- Carries the load in a toy crate: 50 g, placed anywhere.
- Datum: centre of the crate, at the mid-height of the floor's slots; x along the side walls, mm.
- Side walls: 3 thick, inner faces at y ±28. Each has two level slots, 9.9 × 2.9, at x ±15.7. Board varies by ±0.2, so a trial joint on each batch sets the slots' size.
- End walls: inner faces at x ±26.5, without slots for the floor.
- Fork tines pass below, with their tops at −4.5 when they carry the crate.
- Pressed together by hand, without glue. 3,000 needed a year.

Only the side walls have slots, so the floor hangs between them and merely fills the space to the ends. It is a laser-cut panel of 3 mm MDF, 52.75 × 56 mm. Along x it leaves 0.125 mm to each end wall, so it does not push them apart. Across, it fills the gap and spaces the sides.

Four tabs, 10 mm long and flush outside, enter slots that are 0.1 mm too small both ways. They grip, so the floor also holds the two sides together.

The 50 g load weighs 0.5 N. At mid-span it gives 0.5 × 56 / 4 / 79 mm³ = 0.1 MPa, so the 3 mm comes from the slots and not from strength. The underside is 3 mm above the tines, which keeps the load path in the walls.

The part in build123d (millimetres):

```python
"""Crate floor. Its underside lies at z = 0, so the brief's datum is at z = 1.5."""

from build123d import *

BOARD = 3
PLAY = 0.25  # of the floor between the end walls, both gaps together
EASE = PLAY / 2  # each tab's root reaches this far into the panel, so that the two join
TAB = 10
CRATE_WIDE = 62
CRATE_END_AT = 28
FLOOR_TAB_PITCH = 31.4
CRATE_INNER = CRATE_WIDE - 2 * BOARD
ABOVE = (Align.CENTER, Align.MIN)
UP = 0


class Tab(BaseSketchObject):
    """A tab that ends flush with the panel that it enters."""

    def __init__(self, wide, way):
        with BuildSketch() as shape:
            with Locations((0, -EASE)):
                Rectangle(wide, EASE + BOARD, align=ABOVE)
        super().__init__(shape.sketch, way, None, Mode.ADD)


with BuildPart() as part:
    with BuildSketch():
        Rectangle(2 * CRATE_END_AT - BOARD - PLAY, CRATE_INNER)
        with Locations((0, CRATE_INNER / 2)), GridLocations(FLOOR_TAB_PITCH, 0, 2, 1):
            Tab(TAB, UP)
        mirror(about=Plane.XZ)
    extrude(amount=BOARD)

result = part.part
```
